We need the spindle of a magnet drill: 580 rpm, 15 N·m, 1,500 N of thrust upward from the cutter. Heights are from its lower end, in mm.

- Cutter: 19.05 shank, two flats at 90 degrees, centred at 11.5, clamped by M8 set screws.
- Valve, inside: DIN 472 ring for a 19 bore with its lower face at 24.6; on it a 1.5 washer and a 19 x 2 rubber seat, rim squeezed 0.3. Above, a 13.7 plunger, 33 long, rises 62 against a 13.4 spring.
- Bearings: 25 x 47 x 12, lower faces at 39 and 98.5. The lower takes the thrust.
- Seals for a 25 shaft: 76 to 83 and 91 to 98. Cutting oil arrives between them.
- Gear: 24 bore, 110.5 to 125, 6 mm parallel key, fitted from above and held by a DIN 471 ring for a 24 shaft.
- Room: the gearbox case's underside is at 38; the layshaft's wheel turns over the spindle's top end from 128.5.

1,500 a year.

Torque, thrust and running seals on one part call for 42CrMo4, turned and drilled, then hardened and ground on the journal.

The nose is 40 mm across, which leaves 10 mm of wall for the M8 threads round the 19.07 mm socket. Above it a 31 mm shoulder meets the lower bearing and passes the thrust on at about 7 MPa, with the bearing ring's 0.6 mm corner left out.

The diameters step to suit assembly. Bearing seats are 25.009 mm, a light press. The seal track between them is 24.95 mm, so the lower bearing slides over it. A cone leads down to the 24.04 mm gear seat, which is tight in the gear and slips through the seals.

A 14 mm bore runs up to 124 mm, where the plunger's stem stops after its 62 mm. A flat-bottomed drill finishes its end: a common drill's point, 4.2 mm high, would break through the 4 mm that close the top. The socket's own shoulder squeezes the rubber's rim. One 3 mm cross hole at 87 mm lets oil in between the seals. The thinnest wall round the bore is 1.5 mm, under the keyseat. Between the keyseat's upper end and the ring's groove stands a lip of only 0.25 mm; it carries no load, but must be deburred before the spindle goes up through the seals, as a burr would cut their lips.

The part in OpenSCAD (millimetres):

```openscad
// Spindle, nose down. Its lower end lies at z = 10, so every z here is 10 more than the height in the brief.

$fn = 96;
eps = 0.01;

// on a shaft's diameter
TIGHT = 0.009;
SLIP = 0.02;
RUN = 0.05;

SHEET = 1.52;
CASE_Z = 48;
LOW_BEARING_Z = 49;
TOP_BEARING_Z = 108.5;
PORT_Z = 97;
GEAR_Z = [120.5, 123, 135];
SPINDLE_KEY_Z = 127.75;
NOSE_Z = 10;
NOSE_D = 40;
SPINDLE_D = 25;
SPINDLE_TOP = 138;
SOCKET_D = 19.05;
GEAR_BORE = 24;
GEAR_PRESS = 0.04;
CUTTER_SCREW_Z = NOSE_Z + 11.5;
CLIP_Z = NOSE_Z + 24.6;
SEAT_SIZE = [10.5, 19, 2];
SEAT_SQUEEZE = 0.3;
SPRING_BORE = 14;
BORE_TOP = 134;
PLUNGER_Z = CLIP_Z + 1 + SHEET + SEAT_SIZE[2];
SEAT_Z = PLUNGER_Z - SEAT_SQUEEZE;
BEARING_6005 = [25, 47, 12];

// The profile of the shaft, as [radius, z], with chamfered ends.
edge = 0.8;
tight_r = (SPINDLE_D + TIGHT) / 2;
run_r = (SPINDLE_D - RUN) / 2;
gear_r = (GEAR_BORE + GEAR_PRESS) / 2;
SPINDLE = [
    [NOSE_D / 2 - edge, NOSE_Z],
    [NOSE_D / 2, NOSE_Z + edge],
    [NOSE_D / 2, CASE_Z - 5],
    [45 / 2, CASE_Z - 5],
    [45 / 2, CASE_Z - 0.5],
    [31 / 2, CASE_Z - 0.5],
    [31 / 2, LOW_BEARING_Z],
    [tight_r, LOW_BEARING_Z],
    [tight_r, LOW_BEARING_Z + BEARING_6005[2]],
    [run_r, LOW_BEARING_Z + BEARING_6005[2]],
    [run_r, TOP_BEARING_Z],
    [tight_r, TOP_BEARING_Z],
    [tight_r, GEAR_Z[0] - 1.5],
    [gear_r, GEAR_Z[0]],
    [gear_r, SPINDLE_TOP - edge],
    [gear_r - edge, SPINDLE_TOP],
];

// grooves for DIN 471 24 and DIN 472 19
SPINDLE_CLIP = [22.9, GEAR_Z[2], GEAR_Z[2] + 1.3];
SOCKET_CLIP = [20, CLIP_Z, CLIP_Z + 1.1];

SPINDLE_KEY = [6, 14, GEAR_BORE / 2 - 3.5];  // width, length, floor
CUTTER_SCREW_ANGLES = [0, -90];
COOLANT_D = 3;

module clip_groove(d, z0, z1) {
    translate([0, 0, z0])
        linear_extrude(z1 - z0)
            difference() {
                circle(d = 30);
                circle(d = d);
            }
}

module bore(d, z0, z1) {
    translate([0, 0, z0])
        cylinder(d = d, h = z1 - z0);
}

module cutter_screw() {
    translate([NOSE_D / 2 - 13, 0, CUTTER_SCREW_Z])
        rotate([0, 90, 0])
            cylinder(d = 8, h = NOSE_D / 2);
}

module keyway(width, length, floor) {
    translate([floor, 0, SPINDLE_KEY_Z])
        rotate([0, 90, 0])
            linear_extrude(2 * width)
                hull()
                    for (side = [-1, 1])
                        translate([side * (length - width) / 2, 0])
                            circle(d = width);
}

module spindle() {
    difference() {
        rotate_extrude()
            polygon(concat([[0, NOSE_Z]], SPINDLE, [[0, SPINDLE_TOP]]));

        clip_groove(SPINDLE_CLIP[0], SPINDLE_CLIP[1], SPINDLE_CLIP[2]);

        bore(SOCKET_D + SLIP, NOSE_Z - eps, SEAT_Z);
        bore(SPRING_BORE, NOSE_Z - eps, BORE_TOP);
        bore(SOCKET_CLIP[0], SOCKET_CLIP[1], SOCKET_CLIP[2]);

        for (angle = CUTTER_SCREW_ANGLES)
            rotate([0, 0, angle])
                cutter_screw();

        // coolant
        translate([SPINDLE_D / 2 + 1, 0, PORT_Z])
            rotate([0, -90, 0])
                cylinder(d = COOLANT_D, h = 9);

        keyway(SPINDLE_KEY[0], SPINDLE_KEY[1], SPINDLE_KEY[2]);
    }
}

spindle();
```
